Job: hold the front end of the recoil spring in a track tensioner. The spring pushes on a lug of the swinging idler arm, and your part sits between them.

Datum is the rear face of the lug, on the spring's axis. The lug is 15 mm steel plate, reaches about 28 mm above and 35 mm below the axis and 24 mm to the free side, and has an upright slot of 28 x 18 mm. An M16 screw runs along the axis through lug and spring and doesn't swing. The arm's pivot is 130 mm below the axis and 22.5 mm behind the datum; the arm swings 7 degrees forward and 11 back.

The spring is 65 mm outside, of 11 mm wire, and pushes with 3.7 kN, rising to 5.8 kN at full recoil. There a steel tube inside it, 36 mm outside and 28 inside, has to strike your part and stop the arm. Mud and water get in. 100 a year.

This is a round part that centres a spring, lets a screw through and takes a blow, so it is turned from mild steel bar. S235 welds readily to the lug.

A flange of 65 mm diameter supports the full width of the wire. It is 6 mm thick because the coil overhangs the lug on the free side. A quarter of 5.8 kN at about 5 mm of overhang, over some 40 mm of flange, gives roughly 30 MPa.

A spigot of 42 mm diameter and 12 mm length enters the coil, whose inside is 43 mm, and keeps it central with 0.5 mm of play all round.

The bore is 30 mm. With the arm 7 degrees forward, the bore's front end sinks 3.7 mm below the screw's axis, and about 3 mm still remain beside the M16 screw. The spigot's end face is thus a ring from 30 to 42 mm, and the 36 mm tube strikes it steel on steel before the spring is overloaded.

The model, in build123d:

```python
"""Arm seat. Welded on the arm's lug; its bore clears the screw as the arm swings.

z runs to the rear along the spring's axis, from the flange's face under the spring; the lug's rear face, the brief's datum, is at z = -6."""

from build123d import *

WHEEL_R = 100
SPRING = dict(wire=11, outer=65, active_coils=9, free_length=199, fitted_length=164)  # 105 N/mm, 3.7 kN as fitted
SEAT_FLANGE = 6
SEAT_SPIGOT = (SPRING["outer"] - 2 * SPRING["wire"] - 1, 12)
SEAT_BORE = 30
ARM_SEAT = (-SEAT_FLANGE, (SPRING["outer"], 0), SEAT_SPIGOT)


def contour(steps, edge, inside=False):
    """(radius, z) along a stepped outside or bore, with its corners chamfered."""
    way, z, rows = -1 if inside else 1, steps[0], steps[1:]
    points = []
    for k, (d, end) in enumerate(rows):
        rises = [edge if j in (-1, len(rows)) else min(edge, way * (d - rows[j][0]) / 2) for j in (k - 1, k + 1)]
        first, last = [min(c, (end - z) / 3) if c > 0.1 else 0 for c in rises]
        points += [(d / 2 - way * first, z)] * bool(first) + [(d / 2, z + first), (d / 2, end - last)] + [(d / 2 - way * last, end)] * bool(last)
        z = end
    return points


def half_section(outside, bore=None, grooves=(), edge=0.5):
    """What is revolved about z to give a turned piece."""
    outer = contour(outside, edge)
    inner = contour(bore, edge, inside=True) if bore else [(0, outer[0][1]), (0, outer[-1][1])]
    with BuildSketch(Plane.XZ) as section:
        Polygon(*outer, *inner[::-1], align=None)
        for d, start, end in grooves:
            with Locations((d / 2, start)):
                Rectangle(WHEEL_R, end - start, align=Align.MIN, mode=Mode.SUBTRACT)
    return section.sketch


with BuildPart() as arm_seat:
    revolve(half_section(ARM_SEAT, (ARM_SEAT[0], (SEAT_BORE, SEAT_SPIGOT[1]))), Axis.Z)

result = arm_seat.part
```
